Eight cross beams at 320 mm pitch carry the floor plate of a tilting furnace, with about 7 t of lining and 1.5 t of metal on it. Each fits between two side walls 1,614 mm apart and fills the 100 mm from the body's underside up to the plate. All eight are alike, though one also takes the lowered body's 62 kN on a rest block, 6 to 66 mm from its rear end, and, when the body is propped for work, up to 68 kN on a shoe centred 192 mm from that end, shared with two upright flats of 12 x 100 mm beside it; the yearly need is 160.

Box section 100 x 50 x 6 mm in S235, sawn square to 1,614 mm, does the job without any forming. Standing on edge it fills the given height and puts its depth where the bending is.

- **Floor load.** 8.5 t on eight beams is 10.4 kN each. Over 1.614 m that makes 2.1 kN·m, and with a section modulus of about 37 cm³, 56 MPa.
- **Rest block.** 62 kN on two 6 mm walls over 60 mm is 86 MPa.
- **Prop.** 68 kN at 192 mm from the end gives 11.5 kN·m. Beam and flats together have about 77 cm³, so the stress is about 150 MPa, before the floor's weight relieves it.

The last case is the hardest, and the beam meets it without being a special piece.

The ends are welded to the walls all round, which closes them. One 6 mm hole in a side wall, 300 mm from an end, lets the heated air out; otherwise it would blow through the last of the weld.

CAD program (OpenSCAD, mm):

```openscad
// Floor beam.

$fn = 96;

SHELL_W = 1630;
PLATE = 8;
FLOOR_BEAM_H = 100;
FLOOR_BEAM_W = 50;
FLOOR_BEAM_T = 6;
INNER_W = SHELL_W - 2 * PLATE;
BEAM_R = 9;
UPRIGHT_T = 10;
WELD_VENT_D = 6;  // lets the air out of a section that is welded shut
WELD_VENT_X = 300;
FLOOR_BEAM_VENT = [WELD_VENT_X, FLOOR_BEAM_W / 2, 0];
eps = 0.01;

module rounded_rectangle(w, h, r) {
    offset(r = r)
        square([w - 2 * r, h - 2 * r], center = true);
}

// Rectangular tube along x, w wide in y and h high in z.
module hollow_section(w, h, wall, r, length) {
    rotate([90, 0, 90])
        linear_extrude(height = length)
            difference() {
                rounded_rectangle(w, h, r);
                rounded_rectangle(w - 2 * wall, h - 2 * wall, r - wall);
            }
}

// Drills the vent into the children from at, towards -y.
module vented(at) {
    difference() {
        children();
        translate(at)
            rotate([90, 0, 0])
                translate([0, 0, -eps])
                    cylinder(d = WELD_VENT_D, h = 2 * UPRIGHT_T + eps);
    }
}

vented(FLOOR_BEAM_VENT)
    hollow_section(FLOOR_BEAM_W, FLOOR_BEAM_H, FLOOR_BEAM_T, BEAM_R, INNER_W);
```
